The left end of a humidor box, 320 mm deep outside and 80 mm high to the lid's rim. Distances count from the front face, heights from the underside.

- Front wall, 11 mm thick, has end fingers at 19–27.95, 36.05–43.95, 52.05–59.95 and 68.05–75.95 mm.
- Back wall, 11 mm thick, has the same, except that its lowest two are at 0–11.95 and 20.05–27.95 mm.
- A drawer front, 11 mm thick and 18.5 mm high at its top, covers this wall's front end and stops against it.
- Bottom panel: 3 mm thick, flush underneath, its edge 4.3 mm inside the outer face.
- Sieve ledge: a tongue 7.8 mm high, from 20.1 mm up, enters the inner face by 3.7 mm. It carries part of a 5 N load.
- Lid stay: a bush with a shank 5.9 mm across and 7 mm long, 281.7 mm back and 71 mm up. It pulls 160 N, back and upward at 42 degrees, 1.4 mm outside the outer face.
- Needed: 1,500 a year.

Most of this board is decided by what enters it, so the work is to make the cuts simple. It is cedar, 11 mm thick, grain lengthwise. That thickness leaves 3.5 mm of wood behind the 7.5 mm deep bush hole.

The ledge's groove is 4 mm deep and runs from 19.95 to 28.05 mm, exactly the height of a finger slot. It can therefore be routed right through, and the corner joint hides its ends. The 3 x 7 mm rebate for the bottom also runs through, into the lowest slot at the back and the drawer's notch at the front.

That notch is 11 mm long and 28.05 mm high. It takes both the drawer front and the front wall's lowest finger in one cut.

The bush hole is 6 mm across, which leaves room for glue. The mean pressure there is 160 / (5.9 x 7) = 3.9 MPa. But the pull acts 3.5 + 1.4 = 4.9 mm from the middle of the shank's length, so at the hole's mouth the pressure reaches about 3.9 x (1 + 6 x 4.9 / 7) = 20 MPa. That may crush the cedar there; the joint needs a pull test.

CAD program (CadQuery, mm):

```python
"""Left wall. x counts from mid-length, with the front end at +x; the outer face is at y = 0, the underside at z = 0."""

import cadquery as cq

DEPTH = 320
HEIGHT = 106
WALL = 11
RIM = 80                                    # where body and lid meet
FINGER, FIRST_FINGER = 8, 12
FINGER_PLAY = 0.1
PLY = 3
REBATE = 7
TONGUE = 4
INNER_D = DEPTH - 2 * WALL
FINGERS = range(FIRST_FINGER, HEIGHT, 2 * FINGER)
SLOT = FINGER + FINGER_PLAY
LONG_SLOTS = [(z - FINGER_PLAY / 2, z - FINGER_PLAY / 2 + SLOT) for z in FINGERS]
SIDE_SLOTS = [(0, FIRST_FINGER + FINGER_PLAY / 2)] + [(low + FINGER, high + FINGER) for low, high in LONG_SLOTS]
GROOVE = SIDE_SLOTS[1]                      # for the ledge; the corner fingers hide its ends
NOTCH = (0, GROOVE[1])                      # for the drawer front
SPARE = 0.5
KNUCKLE_R = 1.6
HINGE_OFF = KNUCKLE_R + 0.1
HINGE_Y = DEPTH / 2 + HINGE_OFF
STAY_BACK, STAY_RISE = 40, 9                # pivots from the hinge and from the rim
SOCKET_D, SHANK_L = 6, 7                    # the bush's knurled shank is glued into the wood and takes the stay's pull
STAY_Y = HINGE_Y - STAY_BACK


def block(xs, ys, zs):
    """A box between two values on each axis."""
    size = [abs(b - a) for a, b in (xs, ys, zs)]
    return cq.Workplane(origin=(min(xs), min(ys), min(zs))).box(*size, centered=False)


def both(size):
    return (-size / 2, size / 2)


SIDES = (-1, 1)


def fingered(length, heights, slots):
    """A wall's board with the slots of its finger joints."""
    board = block(both(length), (0, WALL), heights)
    for slot in slots:
        for s in SIDES:
            board = board.cut(block((s * length / 2, s * (length / 2 - WALL)), (0, WALL), slot))
    return board


side = -1

socket = (
    cq.Workplane("XZ", origin=(side * STAY_Y, 0, RIM - STAY_RISE))
    .circle(SOCKET_D / 2)
    .extrude(-(SHANK_L + SPARE))
)

wall = (
    fingered(DEPTH, (0, RIM), SIDE_SLOTS)
    .cut(block((-side * DEPTH / 2, -side * INNER_D / 2), (0, WALL), NOTCH))
    .cut(block(both(DEPTH), (WALL - REBATE, WALL), (0, PLY)))
    .cut(block(both(DEPTH), (WALL - TONGUE, WALL), GROOVE))
    .cut(socket)
)

result = wall
```
